We need 10,000 a year of the screw that pushes and pulls the three jaws of a keyless drill chuck. Measured from the front face of its head, the jaws' heels must bear 4 mm deep; they stand at 120 degrees and slide radially as the chuck closes, each with a foot 5.4 mm wide and 1.8 mm thick on a neck 3 mm wide and 2.5 mm long. The head moves in a 27.2 mm chamber. The body behind has an M10 x 1.5 left-hand thread 28.5 mm deep, and its front face lies 10 mm behind the datum when open, where it stops the head, and 27.8 mm behind on the smallest shank, where one thread diameter should still be engaged. The machine's arbor begins 31.5 mm inside that face and must not be touched. Drilling brings 26 kN on the heels and 20 N m of twist, all in grease.

The heels bend the head while the stem is squeezed and twisted, so I want toughness right through, not a hard skin. I choose 42CrMo4, turned, slotted, hardened and tempered to about 50 HRC, with the thread ground afterwards.

The stem is 29 mm long. That leaves about 10 mm of full thread engaged on the smallest shank and stops 2.5 mm short of the arbor when open. The relief of 7.8 mm is the weakest section: 544 MPa of compression with 215 MPa of shear makes 660 MPa, against a yield near 1,400. A fillet of 1.1 mm joins it to the head, the largest that still enters the thread's mouth.

Three T-slots meet on the axis. They have a 3.4 mm neck and a 6 mm flat floor, and their undercut sides are half-round with 1 mm radius, since a sharp corner there could start a crack under the bending. Holes drilled first form those sides. Beneath the slots 6 mm of the 27 mm head remains.

The model, in FreeCAD:

```python
"""Drive screw."""

import math

import FreeCAD as App
import Part
from FreeCAD import Vector

EDGE = 0.5
JAWS = 3
THREAD_D = 10
STEM_L = 29
RELIEF_D = 7.8
RELIEF_L = 3
HEAD_D, HEAD_L = 27, 10
HEAD_ROOT_R = (THREAD_D - RELIEF_D) / 2  # the largest that enters the mouth of the body's thread
TEE_W, TEE_L, TEE_NECK_W, TEE_DEPTH = 6, 2, 3.4, 4


def half_section(*corners):
    """Corners given as (diameter, z), as points of the half section."""
    return [Vector(d / 2, 0, z) for d, z in corners]


end, lead = HEAD_L + STEM_L, (THREAD_D - RELIEF_D) / 2
outline = half_section(
    (RELIEF_D, HEAD_L + HEAD_ROOT_R), (RELIEF_D, HEAD_L + RELIEF_L),
    (THREAD_D, HEAD_L + RELIEF_L + lead), (THREAD_D, end - lead), (RELIEF_D, end), (0, end),
    (0, 0), (HEAD_D - 2 * EDGE, 0), (HEAD_D, EDGE), (HEAD_D, HEAD_L - EDGE), (HEAD_D - 2 * EDGE, HEAD_L),
    (RELIEF_D + 2 * HEAD_ROOT_R, HEAD_L))
bend = HEAD_ROOT_R * (1 - math.sqrt(0.5))
root_middle = half_section((RELIEF_D + 2 * bend, HEAD_L + bend))[0]
root = Part.Arc(outline[-1], root_middle, outline[0]).toShape()
section = Part.Face(Part.Wire(Part.makePolygon(outline).Edges + [root]))
screw = section.revolve(Vector(0, 0, 0), Vector(0, 0, 1), 360)

# three T-slots that meet on the axis
neck = Part.makeBox(HEAD_D, TEE_NECK_W, TEE_DEPTH, Vector(0, -TEE_NECK_W / 2, 0))

# half-round sides, since the jaws' heels bend the floor
y, low, middle = TEE_W / 2, TEE_DEPTH - TEE_L, TEE_DEPTH - TEE_L / 2
tee_profile = Part.Wire([
    Part.LineSegment(Vector(0, -y, low), Vector(0, y, low)).toShape(),
    Part.Arc(Vector(0, y, low), Vector(0, y + TEE_L / 2, middle), Vector(0, y, TEE_DEPTH)).toShape(),
    Part.LineSegment(Vector(0, y, TEE_DEPTH), Vector(0, -y, TEE_DEPTH)).toShape(),
    Part.Arc(Vector(0, -y, TEE_DEPTH), Vector(0, -y - TEE_L / 2, middle), Vector(0, -y, low)).toShape(),
])
tee = Part.Face(tee_profile).extrude(Vector(HEAD_D, 0, 0))

for cutter in (neck, tee):
    for i in range(JAWS):
        screw = screw.cut(cutter.rotated(Vector(0, 0, 0), Vector(0, 0, 1), i * 360 / JAWS))

result = screw.removeSplitter()
Part.show(result)
```
